This piece carries a small camera under a survey drone and tilts by hand between level and straight down. Datum: the pivot axis, running across; x forward, z up, camera level.

- The fixed yoke has two cheeks, 3 mm thick, with inner faces 16.4 mm either side of the middle and holes for M3 pivot screws. Their front edges are at x = 5, their lower edges at z = -5, and the corner between is rounded to 6 mm.
- These edges should stop the tilt at both ends.
- A rubber washer, 8 mm across and 1 mm thick, sits at each cheek and must be squeezed to 0.8 mm to hold the setting.
- The 25 x 24 mm camera board has M2 holes at y = ±10.5, z = ±6.25. Its back is at x = 8.5.
- A ribbon socket on that back fills z = -15.8 to -10.2 and reaches 2.7 mm rearward.
- Camera mass 3 g. Dry outdoor use.
- 300 a year.

The load is next to nothing; the small details decide. Resin printing forms the nut pockets and washer seats finely, and 300 pieces do not pay for a mould.

A 2 mm back plate stands at x = 5 to 7 and is 38.8 mm wide, so it reaches across both yoke cheeks. Its rear face meets their front edges when the camera is level. After a quarter turn it meets their lower edges, and on the way it just clears the 6 mm corner. No separate stops are needed.

Two ears, 13 to 16 mm from the middle, carry the pivot. A seat 0.4 mm deep in each leaves the washer 0.8 mm of room. Hexagon pockets hold the M3 nuts, so one key sets the friction.

Four bosses bring the camera forward to x = 8.5, with M2 nuts let into the back. The plate is 19 mm high and ends at z = -9.5, about 0.7 mm above the ribbon socket.

CAD program (FreeCAD, mm):

```python
"""Camera cradle."""

import math

import FreeCAD as App
import Part
from FreeCAD import Vector

CHEEK_Y = 13
CHEEK_T = 3
BACK_X = 5
BACK_T = 2
BACK_H = 19
FRICTION_D = 8
FRICTION_GAP = 0.8
FRICTION_SEAT = 0.4
YOKE_Y = CHEEK_Y + CHEEK_T - FRICTION_SEAT + FRICTION_GAP
PIVOT_NUT_AF, PIVOT_POCKET = 5.5, 2
CAMERA_X = 8.5
CAMERA_NUT_H = 1.6
CAMERA_HOLES = [(y, z) for y in (-10.5, 10.5) for z in (-6.25, 6.25)]  # 21 x 12.5 pattern of the Raspberry Pi camera


def hexagon(apothem):
    """Corners of a hexagon around the origin, the first one on the first axis."""
    r = apothem / math.cos(math.pi / 6)
    return [(r * math.cos(i * math.pi / 3), r * math.sin(i * math.pi / 3)) for i in range(6)]


def prism(points, direction):
    return Part.Face(Part.makePolygon(points + points[:1])).extrude(direction)


width = 2 * (YOKE_Y + CHEEK_T)
back = Part.makeBox(BACK_T, width, BACK_H, Vector(BACK_X, -width / 2, -BACK_H / 2))

OUT = Vector(0, -1, 0)
top = Vector(0, -CHEEK_Y, BACK_X)
bottom = Vector(0, -CHEEK_Y, -BACK_X)
profile = Part.Wire([
    Part.Arc(bottom, Vector(-BACK_X, -CHEEK_Y, 0), top).toShape(),
    Part.LineSegment(top, Vector(BACK_X + 1, -CHEEK_Y, BACK_X)).toShape(),
    Part.LineSegment(Vector(BACK_X + 1, -CHEEK_Y, BACK_X), Vector(BACK_X + 1, -CHEEK_Y, -BACK_X)).toShape(),
    Part.LineSegment(Vector(BACK_X + 1, -CHEEK_Y, -BACK_X), bottom).toShape(),
])
cheek = Part.Face(profile).extrude(OUT * CHEEK_T)
cheek = cheek.cut(Part.makeCylinder(1.6, CHEEK_T + 2, Vector(0, 1 - CHEEK_Y, 0), OUT))
cheek = cheek.cut(Part.makeCylinder(FRICTION_D / 2 + 0.1, FRICTION_SEAT + 1,
                                    Vector(0, -(CHEEK_Y + CHEEK_T - FRICTION_SEAT), 0), OUT))  # seat of the friction washer

# pocket of the pivot nut
pocket = Part.makeCylinder(4.1, PIVOT_POCKET, Vector(0, PIVOT_POCKET - CHEEK_Y, 0), OUT)
pocket = pocket.cut(prism([Vector(x, -CHEEK_Y, z) for x, z in hexagon(PIVOT_NUT_AF / 2 + 0.1)],
                          Vector(0, PIVOT_POCKET, 0)))
cheek = cheek.fuse(pocket)

bosses, holes = [], []
for y, z in CAMERA_HOLES:
    base = Vector(BACK_X, y, z)
    bosses.append(Part.makeCylinder(3, CAMERA_X - BACK_X, base, Vector(1, 0, 0)))
    holes.append(Part.makeCylinder(1.1, CAMERA_X - BACK_X, base, Vector(1, 0, 0)))
    holes.append(prism([base + Vector(0, u, v) for u, v in hexagon(2.05)], Vector(CAMERA_NUT_H, 0, 0)))

cradle = back.multiFuse([cheek, cheek.mirror(Vector(0, 0, 0), Vector(0, 1, 0))] + bosses).removeSplitter()
for hole in holes:
    cradle = cradle.cut(hole)

result = cradle.removeSplitter()
Part.show(result)
```
